The front rail guides the front edge of carrier tape and moves sideways to suit widths from 8 to 72 mm. Positions run from its entry end, heights from its underside, in millimetres.
- Tape runs for 740 against its wall, at height 19.3, on a separate sheet ledge screwed underneath.
- Carriages: M4 at 73, 394 and 497, 5 and 15 behind the wall.
- Nut blocks, 28 wide, reach up to height 8.5 at 105 and 635; M4 at ±10.
- Sealing head at 554: an anvil 44 × 3.95, with an exit-side finger 34 × 8.1, slides crosswise. Two bushes of 8, 58 apart, and a cylinder on M4, 24 apart, sit 12.7 behind the wall.
- From 659 on, a hood lies 1 below the rail, but the ledge's screw heads need 4.2.
- A pinch roller at 713 may not touch it.
- A work plate lies flat on top; forearms press it with 50 N.
- On top, M3 for the work plate at 85 and 423, for tape covers at 26 and 690, and at 601.5 and 629 for the bracket of a wheel that presses the tape on the anvil's finger.
- On the face away from the tape, M3 for an entry guide at 6 and a lead clamp at 599.5, and M4 at 550 and 575 for earth lugs, which need bare metal.
- 120 a year.

One straight wall must guide the tape from station to station, so the rail is a single 6061-T6 bar, 20 × 20 × 740. It is milled on all four sides and anodised against the rubbing tape. The seats of both earth lugs are masked, since the coat insulates. Forearms midway between the first two carriages bend it by 50 × 321³ / (48 × 69,000 × 13,300) = 0.04 mm.

The top stands 0.7 above the tape's ledge and so forms the guiding wall. Screw heads for carriages and nut blocks are sunk, because the work plate lies on most of them.

The underside has two notches, 28.2 wide and 8.5 high, for the nut blocks. Its last 105 are cut away by 5, which lets the ledge's screw heads pass over the hood. The anvil's seat is 44.2 long and open across the rail, so the anvil can slide; a recess beside it takes the finger. At the pinch roller the top is lowered to 19, which is 0.3 under the tape. The wall is thus missing from 532 to 613 and from 703 to 723, where only the wall on either side guides the tape.

The part in CadQuery (millimetres):

```python
"""Front rail. Its entry end is at x = 45 and the tape runs toward -x, so a position in the brief is 45 - x. y = 0 is the guiding wall, z = 0 the underside."""

import cadquery as cq

CLEAR = {3: 3.4, 4: 4.5, 5: 5.5, 6: 6.6}  # ISO 273 clearance holes
COUNTERBORE = {3: 6, 4: 7.5, 5: 9, 6: 11}
SINK = {3: 3.5, 4: 4.5, 5: 5.5, 6: 6.5}  # depth of a counterbore that hides its head
SLOT_SCREW, SLOT_SCREW_WAY, FLOAT = (4, 4, 3, 5), 4.2, 0.05  # a shoulder screw, its slot, and the play under its head
RAIL = 20
RAIL_NOSE_X = 45
RAIL_NOSE_R = 8
RAIL_END_R = 3
RAIL_END_X = -695
GROOVE = 0.7
LAP = 1  # how far the plates reach over the tape's edges
LEDGE_SHEET = 0.6
LEDGE_REBATE = 1
LEDGE_SCREW_X, LEDGE_LOCK_X, LEDGE_SCREW_Y = (25, -100, -210, -320, -425), 10, -8
EXIT_SCREW_X = (-682, -626)
EXIT_RISE = 5
ROLLER_RELIEF = 0.3
PLATE_SCREWS = [(-378, -16), (-40, -16)]
ENTRY_COVER_X = 19
ENTRY_COVER_HOLES = (8, 16)
TAPE_COVER_X = [ENTRY_COVER_X, -645]  # the second holds the tape down before the pinch roller
ENTRY_X = 39
ENTRY_SCREW_Z = (6, 12.5)
SCREW_X = (-60, -590)
BLOCK_W, BLOCK_HOLES, NOTCH_H = 28, 20, 8.5
GUIDE_X = (-28, -349, -452)
TONGUE_HOLES = 10
BOND_DEEP, RAIL_BOND_X, HEAD_BOND_X, RAIL_SCREW_Z = 7.5, -530, -505, 5
SEAL_X = -509
SHOE_L = 44
SEAM_OUT = 0.3  # from the tape's wall, screwed right out
SHOE_BAR_SPAN = 58
SHOE_BAR_Y = 13
SHOE_BUSH = (8, 16)  # sized to H7 by its fitting mandrel; a return spring stands on it
CYLINDER_HOLES = 24
RAIL_CLAMP_X = SEAL_X - 45.5
ANVIL_T = SLOT_SCREW[1] - FLOAT
ANVIL_HOLES = 34
ANVIL_HOLE_Y = 10
ANVIL_HARD_Y = 7.8  # the strip under shoe and wheel is hardened
ANVIL_FINGER = (56, ANVIL_HARD_Y)  # the front anvil runs on under the press wheel
PRESS_X = -570
PRESS_SCREWS = [(-14, -16.5), (13.5, -16.5)]
FEED_X = -668


def about(size, middle=0):
    return middle - size / 2, middle + size / 2


def block(x, y, z):
    return cq.Workplane("XY", origin=(x[0], y[0], z[0])).box(x[1] - x[0], y[1] - y[0], z[1] - z[0], centered=False)


def drill(d, points, z, depth):
    """Plain holes, upwards from z, or downwards if depth is negative; a tapped hole is drawn at its thread's diameter."""
    return cq.Workplane("XY", origin=(0, 0, z)).pushPoints(points).circle(d / 2).extrude(depth)


def drill_front(d, points, depth):
    """Holes into the rail's front face, placed by (x, z)."""
    return cq.Workplane("XZ", origin=(0, -RAIL, 0)).pushPoints(points).circle(d / 2).extrude(-depth)


def from_seam(y):
    """A sealing head's y on its rail."""
    return SEAM_OUT - y


FINGER_SEAT_X = SEAL_X - ANVIL_FINGER[0] - 3
LEDGE_SINK = SLOT_SCREW[1] - LEDGE_SHEET - FLOAT
FRONT_RAIL_NUT_SCREWS = [(x, -RAIL / 2) for screw in SCREW_X for x in about(BLOCK_HOLES, screw)]
FRONT_RAIL_GUIDE_SCREWS = [(x, y) for x in GUIDE_X for y in about(TONGUE_HOLES, -RAIL / 2)]

ledge = RAIL - GROOVE
across = about(3 * RAIL)
piece = (
    block((RAIL_END_X, RAIL_NOSE_X), (-RAIL, 0), (0, RAIL))
    .edges("|Y and >X and >Z").fillet(RAIL_NOSE_R)
    .edges("|Y and <X and >Z").fillet(RAIL_END_R)
)
for x in SCREW_X:
    piece = piece.cut(block(about(BLOCK_W + 0.2, x), across, (0, NOTCH_H)))
piece = (
    piece
    .cut(block(about(SHOE_L + 0.2, SEAL_X), across, (ledge - ANVIL_T, RAIL)))  # anvil seat
    .cut(block(about(20, FEED_X), across, (ledge - ROLLER_RELIEF, RAIL)))  # clears the pinch roller
    .cut(drill(3, [(x, from_seam(ANVIL_HOLE_Y)) for x in about(ANVIL_HOLES, SEAL_X)], ledge - ANVIL_T, -8))
    .cut(drill_front(3, [(RAIL_CLAMP_X, RAIL_SCREW_Z)], 9))
    .cut(drill_front(4, [(x, RAIL_SCREW_Z) for x in (RAIL_BOND_X, HEAD_BOND_X)], BOND_DEEP))
    .cut(drill(SHOE_BUSH[0], [(x, from_seam(SHOE_BAR_Y)) for x in about(SHOE_BAR_SPAN, SEAL_X)], 0, RAIL))
    .cut(drill(4, [(x, from_seam(SHOE_BAR_Y)) for x in about(CYLINDER_HOLES, SEAL_X)], 0, 12))
    .cut(drill(3, PLATE_SCREWS + [(x, LAP - y) for x in TAPE_COVER_X for y in ENTRY_COVER_HOLES], RAIL, -9))
)

# seat of the anvil's finger
corner, back = SEAL_X - SHOE_L / 2 - 0.1, from_seam(ANVIL_FINGER[1] + 0.2)
finger_seat = (
    cq.Workplane("XY", origin=(0, 0, ledge - ANVIL_T))
    .polyline([(FINGER_SEAT_X, back), (corner, back), (corner, -RAIL), (SEAL_X, -RAIL), (SEAL_X, 0), (FINGER_SEAT_X, 0)])
    .close()
    .extrude(GROOVE + ANVIL_T)
    .edges("|Z")
    .edges(cq.selectors.BoxSelector((FINGER_SEAT_X - 1, back - 1, 0), (corner + 1, back + 1, RAIL)))
    .fillet(3)
)
piece = piece.cut(finger_seat).cut(block((RAIL_END_X, SCREW_X[1]), (-RAIL, 0), (0, EXIT_RISE)))

for right, z in ((RAIL_NOSE_X, 0), (SCREW_X[1], EXIT_RISE)):
    piece = piece.cut(block((RAIL_END_X, right), (-LEDGE_REBATE, 0), (0, z + LEDGE_REBATE)))  # clears the sliding ledge's bends
for places, z in ((LEDGE_SCREW_X, 0), (EXIT_SCREW_X, EXIT_RISE)):
    ledge_screws = [(x, LEDGE_SCREW_Y) for x in places]
    piece = piece.cut(drill(SLOT_SCREW_WAY, ledge_screws, z, LEDGE_SINK))
    piece = piece.cut(drill(SLOT_SCREW[2], ledge_screws, z, LEDGE_SINK + 8))

top_screws = FRONT_RAIL_NUT_SCREWS + FRONT_RAIL_GUIDE_SCREWS
result = (
    piece
    .cut(drill(4, [(LEDGE_LOCK_X, LEDGE_SCREW_Y)], 0, 12))
    .cut(drill(CLEAR[4], top_screws, RAIL, -RAIL))
    .cut(drill(COUNTERBORE[4], top_screws, RAIL, -SINK[4]))
    .cut(drill(3, [(PRESS_X + x, y) for x, y in PRESS_SCREWS], RAIL, -9))
    .cut(drill_front(3, [(ENTRY_X, z) for z in ENTRY_SCREW_Z], 10))
)
```
